This arm carries one side of a serving robot's tray forward from a plywood side frame. Measure y rearward from the wheel axle, depth down from the arm's top. M4 bolts come through the frame at y = 118 and 202, 9 mm down. The tray rests on the arm, with screws from below at y = −11 and 59; a plate that holds the neck rests on it at the same level, with M3 screws at y = 136 and 184. All four stand 8.5 mm from the frame's face. The arm must hide inside the tray, in a channel 15.8 mm wide and 15.5 mm deep that stops at y = −32. The tray ends at y = −47; the body's rear skin is at y = 212.5. The worst load is a hand on the tray's corner: 31 N down at y = −47, with 7 N of tray and payload at y = 29. One a year.

One leg must lie against the frame and one under the tray, so a stock angle fits without any forming. I saw 15 × 15 × 2 mm aluminium angle to 236 mm and drill it in a jig.

The worst section is at the front frame bolt. There the moment is 31 × 165 + 7 × 89 = 5.7 N m. With the 4.5 mm hole taken out, the angle has about 81 mm³, so the stress is 71 MPa. 6063-T6 takes more than twice that. The tip drops about 0.8 mm under the hand.

The arm runs from y = −26 to 210. It supports the tray to 21 mm from its front edge and stays 2.5 mm clear of the rear skin. The flat top carries both tray and neck plate, so they share one level.

CAD program (CadQuery, mm):

```python
"""Left tray arm. Here z is the brief's y, rearward from the wheel axle; x is the depth down from the arm's top, and y runs inward from the frame's face."""

import cadquery as cq

CLEAR_3 = 3.4
CLEAR_4 = 4.5
ARM = 15
ARM_T = 2
ARM_FRONT = -26
ARM_REAR = 210
ARM_BOLT_YS, ARM_BOLT_DROP, ARM_SCREW_IN = (118, 202), 9, 8.5
TRAY_SCREW_YS = (-11, 59)
TOP_SCREW_YS = (136, 184)

# On the left arm the leg along x lies against the frame.
arm = (
    cq.Workplane("XY", origin=(0, 0, ARM_FRONT))
    .polyline([(0, 0), (ARM, 0), (ARM, ARM_T), (ARM_T, ARM_T), (ARM_T, ARM), (0, ARM)])
    .close()
    .extrude(ARM_REAR - ARM_FRONT)
)

screw_holes = (
    cq.Workplane("YZ")
    .pushPoints([(ARM_SCREW_IN, y) for y in (*TRAY_SCREW_YS, *TOP_SCREW_YS)])
    .circle(CLEAR_3 / 2)
    .extrude(ARM_T)
)
bolt_holes = (
    cq.Workplane("XZ")
    .pushPoints([(ARM_BOLT_DROP, y) for y in ARM_BOLT_YS])
    .circle(CLEAR_4 / 2)
    .extrude(-ARM_T)
)

result = arm.cut(screw_holes).cut(bolt_holes)
```
